Two of these springs, so 2,000 a year, hold a 96-well plate in a washer's carrier, each at a corner between a lengthwise and a crosswise nest, where it must grip the plate in either. From the centre of a 2.9 mm tapping screw in the carrier's top face, the plate's edge stands 8.26 mm away in one of two directions at right angles; its flange lies 2.6 to 5 mm below that face, its rim 9.35 mm above, and a recess 6.5 mm wide in the nest's wall leaves room back to 6.8 mm from the screw. Each clip should press the flange with about 3 N, and the plate must go in with under 5 N, among splashes of buffer and 70% ethanol.

About 3 N from a spring in so small a corner needs length, which only the height offers. Each finger therefore rises from the base, arches over 6.9 mm above the carrier, still below the plate's rim, and comes down again to the flange.

The clip is cut by laser from 0.3 mm stainless spring steel and formed. Two fingers 5.5 mm wide stand at right angles on one base, one for each way round of the plate. The arch is stressed most: 3 x 10.1 / (5.5 x 0.3² / 6) = 370 MPa, well within hard 301. Inside radii of 1.2 mm, four thicknesses, keep the bends from cracking.

The long leg leans 4 degrees towards the plate, about 10 while free, and wedges the finger back as the plate goes in. The model shows the clip sprung back by the plate; it must be formed to its free shape, in which both bends of the arch turn 84 degrees, not 87, or it would press with only about 0.6 N. Its end curls away, so a round face and not a cut edge meets the flange. With friction of 0.3, two clips resist by 2 x 3 x 0.3 = 1.8 N, or twice that where both press the plate against one wall, plus the wedge's share; this is to be tested.

The model, in OpenSCAD:

```openscad
// Plate clip. Two arched fingers, one for each way round of the plate; free, each reaches 1.2 into the plate's flange, and presses it with 3 N.
// Drawn about as the plate holds it, with both fingers sprung back. For the free shape, to which the clip is formed, set CLIP_ARCH to -84.

$fn = 96;

CLIP_T = 0.3;
CLIP_W = 5.5;
CLIP_ARCH = -87;

base = 3.2;
radius = 4.5 * CLIP_T;
corner = 2;
hole_d = 3.1;
eps = 0.01;

// [bend angle, length of the straight after it]
bends = [[88, 4], [CLIP_ARCH, 0.35], [CLIP_ARCH, 8.8], [-35, 0.8]];
arc_steps = 24;

function along(a) = [cos(a), sin(a)];
function left(a) = [-sin(a), cos(a)];

// Signed radius, heading, start and centre of bend i
function turn(i) = sign(bends[i][0]) * radius;
function heading(i) = i == 0 ? 0 : heading(i - 1) + bends[i - 1][0];
function start(i) = i == 0
    ? [base, CLIP_T / 2]
    : centre(i - 1) - turn(i - 1) * left(heading(i)) + bends[i - 1][1] * along(heading(i));
function centre(i) = start(i) + turn(i) * left(heading(i));

// One side of the strip, at a distance to the left of its middle line
function side(distance) = [
    [base - 1, CLIP_T / 2 + distance],
    for (i = [0 : len(bends) - 1], k = [0 : arc_steps])
        centre(i) + (distance - turn(i)) * left(heading(i) + bends[i][0] * k / arc_steps),
    start(len(bends)) + distance * left(heading(len(bends)))
];

module finger() {
    upper = side(CLIP_T / 2);
    lower = side(-CLIP_T / 2);
    rotate([90, 0, 90])
        linear_extrude(CLIP_W, center = true)
            polygon([
                each lower,
                for (i = [len(upper) - 1 : -1 : 0]) upper[i]
            ]);
}

module plate() {
    linear_extrude(CLIP_T)
        hull() {
            polygon([[-base, -base], [base, base], [-base, base]]);
            translate([base - corner, corner - base]) circle(corner);
        }
}

difference() {
    union() {
        finger();
        rotate(90) finger();
        plate();
    }
    translate([0, 0, -eps]) cylinder(d = hole_d, h = CLIP_T + 2 * eps);
}
```
